Design the lower support of a kingpin inside a welded steering box, on the front axle of a towed machine.

- Datum: the axle's centre. The axle is a 40 mm round bar running across.
- The kingpin's foot is 48 mm in diameter and stands upright on top of the axle, centred on it.
- The box is a channel of 5 mm steel, open below, 122 mm wide inside. Its top is 131 mm above the datum and already holds the kingpin there. It reaches 112 mm to the rear.
- A 10 mm plate closes the front, its inner face 63 mm ahead of the datum. This plate and the channel's walls reach down to 11 mm above the datum.
- When a wheel hits a kerb, the kingpin is tilted sideways with 880 N·m.
- All of these are weldable steel. Road dirt and water get in from below.
- 20 pieces a year.

Where it stands on the round axle, the kingpin touches along a single line, which gives little to weld. A plate lying on the axle and fitted round the foot gives a second grip, far below the box's top. The two are about 104 mm apart, so 880 N·m becomes 880 / 0.104 = 8.5 kN sideways at each.

At 8 mm thick, the plate bears on the foot with 8500 / (48 × 8) = 22 MPa. The steel left on each side of the hole is 37 mm wide, so S235 is enough.

The plate is 122 mm wide, to meet both walls of the channel, and runs forward to the front plate. It can then be welded to walls, front, axle and kingpin, and the load goes straight into the box. It ends 60 mm behind the kingpin's axis.

The hole is 48.3 mm, an easy fit over the foot before welding. A laser cuts hole and outline in one go, with no machining after.

The part in OpenSCAD (millimetres):

```openscad
// Box floor. Lies on the axle and holds the kingpin's lower end, so that floor and top take a kerb's moment between them.
// z = 0 is its underside, 20 mm above the axle's centre; y runs forward from the kingpin's axis.

$fn = 96;

BOX_HALF = 66;
BOX_T = 5;
BOX_FRONT = 63;
KINGPIN_FOOT = 48;
BOX_FLOOR_T = 8;
BOX_FLOOR_REAR = -60;

eps = 0.01;

module block(x, y, z) {
    translate([min(x), min(y), min(z)])
        cube([abs(x[1] - x[0]), abs(y[1] - y[0]), abs(z[1] - z[0])]);
}

difference() {
    block([BOX_T - BOX_HALF, BOX_HALF - BOX_T], [BOX_FLOOR_REAR, BOX_FRONT], [0, BOX_FLOOR_T]);
    translate([0, 0, -eps])
        cylinder(h = BOX_FLOOR_T + 2 * eps, r = (KINGPIN_FOOT + 0.3) / 2);
}
```
